A speaker's headset hangs on this piece. It joins the two sides of the head by way of the nape and rests on both ears, whose roots are about 25 mm across. One end is held in a split housing that leaves a flat space of 15 x 9 mm for it, and whose cheek pad lies 7.6 mm inward of that end; the other end gets a soft cap that reaches 1.6 mm inward. Pad and cap touch the head some 130 mm forward of the nape. They must press with 0.4 to 1.2 N on heads 135 to 155 mm wide, and an opening of 180 mm must leave no set. Setting the microphone loads the housing with up to 0.115 N m. Sweaty skin touches the piece and must not meet bare metal. 50,000 are needed a year.

The press may at most triple while heads differ by 20 mm, so the spring must be soft and start well closed. One 1.4 mm wire of stainless spring steel 301 does this. Its ends stand about 103 mm apart, which leaves 94 mm between pad and cap. At about 70 mm/N it presses with 0.59 to 0.87 N. Opened to 180 mm, the nape sees 1.23 N × 130 mm / 0.269 mm³ = 590 MPa, well within the spring temper.

The rear arc has a radius of 60.7 mm. Each hook turns 120° at 12.5 mm, to suit the ear's root. The housing end is an L with a 3 mm bend and a 4.5 mm leg: it fits the flat space and resists turning by its shape, not by glue alone. Every bend is an arc between straights, for a CNC wire bender. Black paint, 40 µm thick, keeps the metal off the skin.

The part in CadQuery (millimetres):

```python
"""Band."""

import cadquery as cq

WIRE_D = 1.4
NECK_R, NECK_ANGLE, NECK_RUN = 60.7, 188, 20
KINK_TURN, KINK_ANGLE, KINK_R = 85, 58, 8
HOOK_RISE, HOOK_TURN, HOOK_ANGLE, HOOK_R = 21.5, 186, 120, 12.5
TAIL = 21  # runs into the housing
ANCHOR_TURN, ANCHOR_ANGLE, ANCHOR_R, ANCHOR_LEG = 186, 90, 3, 4.5
CAP_GRIP = 15.5


def walk(place, steps):
    """The place after FEED, TURN and BEND steps: z is the heading, x the side that a bend goes to."""
    for word, size, *radius in steps:
        if word == "FEED":
            place = place * cq.Location((0, 0, size))
        elif word == "TURN":
            place = place * cq.Location((0, 0, 0), (0, 0, 1), size)
        else:
            place = place * cq.Location((radius[0], 0, 0), (0, 1, 0), size) * cq.Location((-radius[0], 0, 0))
    return place


def centre_line(start, steps):
    edges = []
    for k, step in enumerate(steps):
        a, b = cq.Plane(walk(start, steps[:k])), cq.Plane(walk(start, steps[:k + 1]))
        if step[0] == "FEED":
            edges.append(cq.Edge.makeLine(a.origin, b.origin))
        elif step[0] == "BEND":
            edges.append(cq.Edge.makeTangentArc(a.origin, a.zDir, b.origin))
    return cq.Wire.assembleEdges(edges)


def ear_side(hand, tail):
    return [("FEED", NECK_RUN), ("TURN", hand * KINK_TURN), ("BEND", KINK_ANGLE, KINK_R), ("FEED", HOOK_RISE),
            ("TURN", hand * HOOK_TURN), ("BEND", HOOK_ANGLE, HOOK_R), ("FEED", tail)]


NAPE = cq.Location(cq.Plane((0, 0, 0), (0, -1, 0), (1, 0, 0)))
FREE_END = (walk(NAPE, [("BEND", NECK_ANGLE / 2, NECK_R), *ear_side(1, CAP_GRIP)])
            * cq.Location((0, 0, 0), (1, 0, 0), 180))
ANCHOR = [("BEND", ANCHOR_ANGLE, ANCHOR_R), ("FEED", ANCHOR_LEG)]
BAND_STEPS = [*ear_side(1, CAP_GRIP)[::-1], ("BEND", NECK_ANGLE, NECK_R), *ear_side(-1, TAIL), ("TURN", ANCHOR_TURN), *ANCHOR]

result = (
    cq.Workplane(cq.Plane(FREE_END))
    .circle(WIRE_D / 2)
    .sweep(centre_line(FREE_END, BAND_STEPS))
)
```
